- Turns the pull of a screw into the radial motion of three gripper jaws at 120°, both ways. Datum: the axis at the housing's front face, jaws closed.
- Travel 7.15 mm forward for 6 mm of jaw, plus 0.6 mm at each end. It stops against a plate 2 mm deep in front and pocket floors 22.1 deep behind.
- Jaw slots: slope at 40° to the axis, outward to the rear. Mouth 5 mm wide, T-room 10 wide between planes 1.2 and 4.2 mm from the datum, square to the slope; the jaw's slanted face is at -1.3.
- Housing: bore 20H7, less 0.025 coating; pockets 10.08 wide to radius 24.
- Screw: Tr 12 x 2, threaded from 16 to 35.5 deep; its 15 mm collar begins at 38.5.
- Thrust 560 N in a grip, 850 N at a stall; jaw play from the ribs under 0.1 mm.
- 3,000 a year, greased.

Everything here slides under load, so it's hardened stainless 420, ground on the stem and on both faces of each rib. Stem and thread are turned and the three arms milled, in one piece, which leaves no joint in the thrust path.

The front sits at 9.75 mm: the plate's 2, the overtravel's 0.6 and the 7.15 of travel. The arms reach a radius of 19 mm, and their rear faces at 21.5 mm meet the pocket floors as the stop.

Each rib has a T-head 9.6 mm wide and 2.95 mm thick on a 4.6 mm web. That leaves 0.05 mm in the jaw's slot, or 0.05 / cos 40° = 0.065 mm at the jaw.

The stem is 19.94 mm across and runs back to 37 mm, short of the screw's collar at the rear stop. Its thread is 18 mm long, so at least five turns stay engaged at the forward stop. Reliefs let the grinding wheel and the threading tool run out.

CAD program (build123d, mm):

```python
"""Wedge cam."""

from math import cos, hypot, radians, sin, tan
from build123d import *

STROKE = 6  # each jaw, 35 to 41 at its outer end
WEDGE = 40  # degrees from the axis
LEAD = 2
FLANKS = 30
NUT_MINOR_D = 10
NUT_GROOVE = (12.5, 0.6)
CAM_TRAVEL = STROKE / tan(radians(WEDGE))
OVERTRAVEL = 0.6  # of the cam, for homing: 0.5 of a jaw at each end
JAW_ANGLES = (0, 120, 240)
EDGE = 0.4  # broken edges and lead-ins
DRILL_POINT = 140
HOOK_LIP = 1.2
HOOK_FLOOR = 4.2
HOOK_W, HOOK_MOUTH = 10, 5
BORE_D = 20  # guides the cam's stem
END_PLATE_T = 2
CAM_TOP = -END_PLATE_T - OVERTRAVEL - CAM_TRAVEL
CAM_HEAD_D, CAM_HEAD_END, CAM_END = 38, -21.5, -37
CAM_HUB_D, CAM_ROOT_R = 17, 4.2
CAM_STEM_D = BORE_D - 0.06
RIB_PLAY, SIDE_PLAY = 0.05, 0.4  # backlash at a jaw is 0.2: rib 0.065, thread 0.06, guide 0.045, bearing and drive pin 0.03
RIB_W, WEB_W = HOOK_W - SIDE_PLAY, HOOK_MOUTH - SIDE_PLAY
RIB_TOP, RIB_UNDER = HOOK_FLOOR - RIB_PLAY / 2, HOOK_LIP + RIB_PLAY / 2
CAM_GROOVE_W = 2.8
CAM_FACET = RIB_UNDER - CAM_GROOVE_W
NUT_END, NUT_RELIEF_END, NUT_DRILL_END, NUT_RELIEF_D = -19, -15, -14, 12.8
STEM_RELIEF_D, STEM_RELIEF_W = 19.2, 2
BEARING_FRONT = -40
SCREW_PHASE = 3  # where the screw's groove begins; the nut's lies half a pitch beside it
NUT_PHASE = BEARING_FRONT + SCREW_PHASE - LEAD / 2
SLOPE = Plane(origin=(0, 0, 0), x_dir=(1, 0, 0), z_dir=(0, cos(radians(WEDGE)), sin(radians(WEDGE))))


def point_length(d):
    return d / 2 / tan(radians(DRILL_POINT / 2))


def thread_grooves(groove, open_d, first, last):
    """Single turns of the slide screw's or its nut's groove; the first begins on +x at z = first."""
    root_d, root_w = groove
    mouth = root_w + abs(open_d - root_d) * tan(radians(FLANKS / 2))
    with BuildPart() as turn:
        with BuildLine() as path:
            Helix(LEAD, LEAD, root_d / 2)
        with BuildSketch(Plane.XZ):
            Polygon((root_d / 2, -root_w / 2), (open_d / 2, -mouth / 2), (open_d / 2, mouth / 2), (root_d / 2, root_w / 2), align=None)
        sweep(path=path.line, is_frenet=True)
    return [Pos(0, 0, first + k * LEAD) * turn.part for k in range(round((last - first) / LEAD) + 1)]


def cam_nut():
    """The threaded sleeve inside the cam."""
    r, minor = NUT_RELIEF_D / 2 + 1, NUT_MINOR_D / 2
    grooves = thread_grooves(NUT_GROOVE, NUT_MINOR_D - 0.2, NUT_PHASE, NUT_END)
    with BuildPart() as nut:
        with BuildSketch(Plane.XZ):
            Polygon((minor, NUT_END), (r, NUT_END), (r, CAM_END), (NUT_RELIEF_D / 2, CAM_END),
                    (minor, CAM_END + NUT_RELIEF_D / 2 - minor), align=None)
        revolve(axis=Axis.Z)
        for groove in grooves:
            add(groove, mode=Mode.SUBTRACT)
    return nut.part


r, minor, nut = CAM_STEM_D / 2, NUT_MINOR_D / 2, cam_nut()
with BuildPart() as cam:
    with BuildSketch(Plane.XY.offset(CAM_HEAD_END)) as star:  # hub and three arms
        Circle(CAM_HUB_D / 2)
        for angle in JAW_ANGLES:
            Rectangle(RIB_W, CAM_HEAD_D, rotation=angle, align=(Align.CENTER, Align.MIN))
        Circle(CAM_HEAD_D / 2, mode=Mode.INTERSECT)
        fillet([v for v in star.vertices() if hypot(v.X, v.Y) < r], CAM_ROOT_R)
    extrude(amount=CAM_TOP - CAM_HEAD_END)
    for angle in JAW_ANGLES:  # each rib's back, and the two grooves under it
        slope = SLOPE.rotated((0, 0, angle))
        split(bisect_by=slope.offset(RIB_TOP), keep=Keep.BOTTOM)
        with BuildSketch(slope.offset(CAM_FACET)):
            Rectangle(CAM_HEAD_D, 2 * CAM_HEAD_D)
            Rectangle(WEB_W, 2 * CAM_HEAD_D, mode=Mode.SUBTRACT)
        extrude(amount=CAM_GROOVE_W, mode=Mode.SUBTRACT)
    with BuildSketch(Plane.XZ):  # stem, with a relief for the grinding wheel
        Polygon((0, CAM_HEAD_END), (STEM_RELIEF_D / 2, CAM_HEAD_END), (STEM_RELIEF_D / 2, CAM_HEAD_END - STEM_RELIEF_W),
                (r, CAM_HEAD_END - STEM_RELIEF_W), (r, CAM_END + EDGE), (r - EDGE, CAM_END), (0, CAM_END), align=None)
    revolve(axis=Axis.Z)
    with BuildSketch(Plane.XZ):  # room for the thread, and its relief
        Polygon((0, CAM_END), (NUT_RELIEF_D / 2, CAM_END), (NUT_RELIEF_D / 2, NUT_RELIEF_END), (minor, NUT_RELIEF_END),
                (minor, NUT_DRILL_END), (0, NUT_DRILL_END + point_length(NUT_MINOR_D)), align=None)
    revolve(axis=Axis.Z, mode=Mode.SUBTRACT)
    add(nut)

result = cam.part
```
